Tail-rotor pitch on a drone is set by a slider that turns with the tail shaft and moves 7.5 mm each way along it. This part is its core. Distances are from the plane between its two bearings, outward positive.

- Shaft: 6 mm, ground steel, oiled, 7,000 rpm.
- Two flanged bearings, 8 mm bore and 3.5 mm wide, face to face. Inner rings are 9.3 mm across.
- Then a loose 3 mm spacer ring, and a yoke from 6.5 to 11.5 mm, bored 7.97 H7 and pressed on. Nothing else holds the yoke.
- The control force acts 14 mm off the shaft's axis: 30 N in flight, 175 N if the servo stalls. The slider must not jam.
- Room: from -7 to 23.5 mm.
- Annual need: 60.

A force that acts off the axis can jam a slider. With the push 14 mm out, a sleeve 28 mm long jams only if friction exceeds 28 / (2 x 14) = 1.0. Oiled brass on steel is far below that, so the sleeve takes nearly all the room there is, from -5.5 to 22.5 mm. Its bore is 6.03 mm.

Brass C360 runs well on the ground shaft and turns cleanly to a tight size. That matters on the outside, where one seat of 8.005 mm h6 carries the bearings and the yoke. Against the yoke's bore it is 0.011 to 0.035 mm tight. At the loose end that is too little: pressing flattens about 0.006 mm of the two machined surfaces, and the 0.005 mm left gives some 8 MPa on 118 mm², or about 100 N at a friction of 0.1. That bears the 30 N of flight, but not the 175 N of a stalled servo. So the yoke is also bonded to its seat with retaining compound; even at 5 MPa the bond adds 590 N, over three times the stall force by itself. Seat and bore are degreased, and the compound goes into the yoke's bore, not onto the seat: the seat's edge then pushes the surplus outward, away from the bearings. The press-off force is to be tested. Bore and seat are turned in one chucking, and the seat is gauged on every piece.

A 9.2 mm collar at the inner end stops the first bearing by its inner ring only. Beyond the yoke the sleeve drops to 7.6 mm, so the yoke slides on freely until it meets its seat.

CAD program (CadQuery, mm):

```python
"""Slider sleeve."""

import cadquery as cq

SLIP = 0.03  # a reamer's oversize, for a bought shaft, ball or bolt
PRESS = 0.01  # the sleeve's seat is half this much larger than the bearings' bore
SLIDER_BEARING = (8, 12, 3.5)
SHAFT_D = 6
SLIDER_SLEEVE = (-5.5, 22.5)

SLIDER_HALF = SLIDER_BEARING[2]
YOKE_GAP = 3
YOKE_T = 5
SLIDER_SEAT = SLIDER_BEARING[0] + PRESS / 2  # h6, for the bearings and the yoke, which is pressed on with retaining compound in its bore
YOKE_PIN = SLIDER_HALF + YOKE_GAP + YOKE_T / 2


def make_slider_sleeve():
    """Slides, oiled, on the tail shaft; z = 0 lies between its two bearings, z points outward."""
    r, bore, step, (start, end) = SLIDER_SEAT / 2, (SHAFT_D + SLIP) / 2, YOKE_PIN + YOKE_T / 2, SLIDER_SLEEVE
    chamfer = 0.2
    return (
        cq.Workplane("XZ")
        .polyline([
            (bore, start),
            (r + 0.6, start),
            (r + 0.6, -SLIDER_HALF),
            (r, -SLIDER_HALF),
            (r, step),
            (r - 0.2, step + 0.5),
            (r - 0.2, end - chamfer),
            (r - 0.2 - chamfer, end),
            (bore, end),
        ])
        .close()
        .revolve(360, (0, 0, 0), (0, 1, 0))
    )


result = make_slider_sleeve()
```
